- Front half of a toy robot's right hand; the rear half meets it on the plane through the wrist axis.
- Datum: wrist axis at the forearm's lower face.
- Forearm: a 10.3 mm hole through a 2 mm floor, then room for a flange up to about 15 mm across and 2 mm thick. Stops stand 8 to 10 mm off the axis, 3 mm behind the joint plane, for a turn of ±90°. A rubber ring, 8 mm inside and 2 mm thick, sits above the flange, under a shelf that starts 5.8 mm above the datum and has an 8.45 mm hole.
- Fingers: one piece with a 7.5 mm hub, 23 mm wide, on a 2 x 28 mm pin. The pin is 22.5 mm down and 8.5 mm towards the back of the hand. They swing 60°: the line from the pin to their next knuckle goes from 21° off straight down, on the palm's side, to 39° towards the back of the hand.
- Thumb: 8 mm wide, starting 0.2 mm ahead of the plane, on a 2 mm pin 8.5 mm down and 19 mm to the other side. It swings 30° away from the hand.
- One 2.6 mm screw from behind, 11 mm down and 1 mm towards the back of the hand; the rear half's screw seat ends 4 mm ahead of the plane.
- 70 N pull, 0.34 N m twist.
- 60,000 a year.

Splitting the hand through the wrist axis lets each half carry half of the wrist's journal and one end of each pin, so the pins are simply trapped when the hand closes. This half is a 2 mm ABS shell, injection moulded in a two-plate tool.

At the top is half of the 10 mm wrist journal with its 15 mm flange, which can't pull through the forearm's 10.3 mm hole. A lug 6 mm wide reaches 10.5 mm out to meet the stops. At 340 / 9 = 38 N it bends to about 7 MPa.

A round ear beside the fingers holds the knuckle pin in a blind hole, so the pin can't escape forward. The opening for the fingers is a fan whose edges stop them at each end of the 60°. Its sides lean 3° for the mould.

A second ear carries the thumb's pin, and a block beside it stops the thumb. The screw goes into a 5.2 mm boss with a 2 mm pilot hole. Raised strips decorate the front.

CAD program (FreeCAD, mm):

```python
"""Right hand front."""

import math

import FreeCAD as App
import Part
from FreeCAD import Vector


def oblong(u0, u1, v0, v1, r=0):
    return ((u0, v0, r), (u1, v0, r), (u1, v1, r), (u0, v1, r))


def polar(r, angle):
    return r * math.cos(math.radians(angle)), r * math.sin(math.radians(angle))


FRONT = -1
WALL = 2
PLAY = 0.15
TAPER = 2 * math.tan(math.radians(0.6))  # growth of a boss's diameter along its length
BOSS_D = 5.2
PILOT_D = 2
NOTCH_LEAN = 3  # of the ends of a notch in a shell's rim, beside which the mould's halves shut
PIN_D = 2
KNUCKLE, THUMB_PIN = (8.5, -22.5), (-19, -8.5)
FINGER_OPEN = 60
WRIST_D, WRIST_FLANGE_D, WRIST_FLANGE_Z, WRIST_LUG, WRIST_RING = 10, 15, (2.25, 4.2), (3, 10.5), (8, 2)
HAND = ((-13, -0.4, 2), (11.5, -0.4, 3), (14.5, -12, 6), (15.5, -23.5), (6, -27), (-1, -28, 2.5), (-6, -20, 4), (-13, -14.5, 3))
HAND_Y, HAND_SCREW = 14.5, (1, -11)
HAND_STRIPS = (((-1, -1.9), (9.3, -1.9), (12, -12), (12.3, -18), (6, -18), (4.5, -11)), ((-10.5, -1.9), (-2.2, -1.9), (3.3, -11.5), (4, -18.5), (0.5, -25.5), (-3, -17), (-10.5, -10)))
HAND_PLATE = ((9, -3), (13.2, -3), (16.3, -12, 4), (16.6, -19.5), (12, -22))
FINGER_CURL = 30
FINGER_HUB_D = 7.4
FINGER_HUB_Y = 11.5
SECOND_KNUCKLE = (-9.6, -7.7)
THUMB_Y, THUMB_EAR = (-8.2, -0.2), ((-23, -12.5, 3.5), (-11.5, -13.5), (-11.5, -1.5), (-23, -3.5, 3.5))


def spot(axis, u, v, w):
    """The point (u, v) of a sketch across the axis, w along it."""
    return Vector(u, w, v) if axis == "Y" else Vector(u, v, w)


def contour(outline, axis, w, inset):
    """A closed wire through corners (u, v) or (u, v, radius), moved inward by inset."""
    points = [Vector(p[0], p[1], 0) for p in outline]
    sense = math.copysign(1, sum(a.cross(b).z for a, b in zip(points, points[1:] + points[:1])))
    corners = []
    for k, p in enumerate(points):
        come = (p - points[k - 1]).normalize()
        go = (points[(k + 1) % len(points)] - p).normalize()
        inward = Vector(0, 0, sense).cross(come + go) * (1 / (1 + come.dot(go)))
        bend = math.atan2(come.cross(go).z * sense, come.dot(go))
        p = p + inward * inset
        if len(outline[k]) < 3 or not outline[k][2]:
            corners.append([p])
            continue
        r = max(outline[k][2] - math.copysign(1, bend) * inset, 0.3)
        leg = r * math.tan(abs(bend) / 2)
        corners.append([p - come * leg, p + (go - come).normalize() * (r / math.cos(bend / 2) - r), p + go * leg])
    corners = [[spot(axis, p.x, p.y, w) for p in c] for c in corners]
    edges = []
    for c, after in zip(corners, corners[1:] + corners[:1]):
        if len(c) > 1:
            edges.append(Part.Arc(*c).toShape())
        edges.append(Part.LineSegment(c[-1], after[0]).toShape())
    return Part.Wire(edges)


def planed(face):
    """A lofted flank between straight edges, as a true plane."""
    if any(isinstance(edge.Curve, Part.Circle) for edge in face.Edges):
        return face
    points = [v.Point for v in face.OuterWire.OrderedVertexes]
    return Part.Face(Part.makePolygon(points + points[:1]))


def slab(outline, axis, *levels):
    """The outline carried along the axis through levels (place, inset)."""
    loft = Part.makeLoft([contour(outline, axis, w, inset) for w, inset in levels], True, True)
    return Part.makeSolid(Part.makeShell([planed(face) for face in loft.Faces]))


def prism(outline, axis, start, end, draft=1, true_at=None):
    """The outline extruded from start to end, narrowing by the draft."""
    slope = math.tan(math.radians(draft)) * math.copysign(1, end - start)
    return slab(outline, axis, *((w, slope * (w - (start if true_at is None else true_at))) for w in (start, end)))


def turned(axis, at, *stations):
    """A solid of revolution through stations (place, diameter)."""
    stations = [(stations[0][0], 0), *stations, (stations[-1][0], 0)]
    points = [spot(axis, at[0] + 0.4 * d, at[1] + 0.3 * d, w) for w, d in stations]
    face = Part.Face(Part.makePolygon(points + points[:1]))
    return face.revolve(spot(axis, at[0], at[1], 0), spot(axis, 0, 0, 1), 360)


def post(axis, at, tip, root, d):
    """A round boss or cored hole, d at its tip, with draft."""
    return turned(axis, at, (tip, d), (root, d + TAPER * abs(root - tip)))


def bore(axis, at, start, end, d):
    return turned(axis, at, (start, d), (end, d))


def pilot(axis, side, at, tip, deep=10.5, d=PILOT_D):
    return turned(axis, at, (tip - side, d + 0.6), (tip, d + 0.6), (tip + side * 0.4, d + 0.05), (tip + side * deep, d + 0.05 - TAPER * deep))


def hand_body(side, inset=0):
    return slab(HAND, "Y", (-side * bool(inset), inset), (side * (HAND_Y - 2.5 - inset / 2), inset + 0.3), (side * (HAND_Y - inset), inset + 1.3 - inset / 3))


def finger_way():
    """The fan through which the fingers swing; its two edges are their stops."""
    closed = math.degrees(math.atan2(SECOND_KNUCKLE[1], SECOND_KNUCKLE[0])) + FINGER_CURL
    r, opened, corners = FINGER_HUB_D / 2 + 0.22, closed + FINGER_OPEN, []
    for angle, way in ((closed, -1), (opened, 1)):
        (u, v), (du, dv) = polar(r, angle + 90 * way), polar(18, angle)
        corners += [(u, v), (u + du, v + dv)][::-way]
    return tuple((KNUCKLE[0] + u, KNUCKLE[1] + v) for u, v in corners)


def finger_room(side):
    """The fan through a hand's half; it widens towards the parting."""
    slope = math.tan(math.radians(NOTCH_LEAN))
    return slab(finger_way(), "Y", (-side, 0.12 - slope * (FINGER_HUB_Y + 1)), (side * FINGER_HUB_Y, 0.12), (side * 18, 0.19))


def thumb_ear(side):
    start = THUMB_Y[0] - 0.05
    ear = prism(THUMB_EAR, "Y", start, start + side * 2.6)
    return ear.fuse(turned("Y", THUMB_PIN, (start + side, 5.8), (start + side * 3, 5.6), (start + side * 3.6, 4))).removeSplitter()


def hand_half(side):
    low, high = WRIST_FLANGE_Z
    stub = turned("Z", (0, 0), (-2, WRIST_D), (low - 0.1, WRIST_D), (low, WRIST_FLANGE_D), (high - 0.1, WRIST_FLANGE_D), (high, WRIST_RING[0]), (high + 3.5, WRIST_RING[0]), (high + 4, WRIST_RING[0] - 0.8))
    stub = stub.cut(Part.makeBox(400, 250, 300, Vector(-200, 0, -150)))
    piece = hand_body(side).fuse([prism(HAND_PLATE, "Y", 0, side * 10.5), stub, thumb_ear(side)]).removeSplitter()
    piece = piece.fuse([slab(o, "Y", (-HAND_Y + 1, 0), (-HAND_Y - 0.2, 0.05), (-HAND_Y - 0.9, 0.6)) for o in HAND_STRIPS]).removeSplitter()
    piece = piece.fuse(prism(oblong(THUMB_PIN[0] + 6.1, -11.6, -12.9, -2.9), "Y", 0, THUMB_Y[0] - 0.5, -0.6)).removeSplitter()  # the thumb's stop face
    piece = piece.fuse(prism(oblong(-WRIST_LUG[0], WRIST_LUG[0], low + 0.3, high - 0.2), "Y", -WRIST_D / 2, -WRIST_LUG[1], 0.6, true_at=-WRIST_LUG[1])).removeSplitter()  # stop lug
    piece = piece.cut([hand_body(side, WALL), bore("Z", (0, 0), -4, 10, WRIST_RING[0] - 3.4)]).removeSplitter()
    piece = piece.cut([finger_room(side), bore("Y", KNUCKLE, -side, side * (FINGER_HUB_Y + 1), FINGER_HUB_D + 0.6)]).removeSplitter()
    ear = FINGER_HUB_Y + PLAY
    piece = piece.fuse(turned("Y", KNUCKLE, (side * ear, 10.6), (side * 15.4, 10.4), (side * 16.2, 8.6), (side * 16.2, 6), (side * 15.4, 5.4))).removeSplitter()
    return piece.cut([bore("Y", KNUCKLE, side * 5, side * 14.15, PIN_D + 0.04), bore("Y", THUMB_PIN, THUMB_Y[0] - 2.1, 2, PIN_D + 0.04)]).removeSplitter()


def make_left_hand_front():
    piece = hand_half(FRONT).fuse(post("Y", HAND_SCREW, -4, 1 - HAND_Y, BOSS_D)).removeSplitter()
    return piece.cut(pilot("Y", FRONT, HAND_SCREW, -4, 8.5)).removeSplitter()


part = make_left_hand_front()

result = part.mirror(Vector(0, 0, 0), Vector(1, 0, 0))
Part.show(result)
```
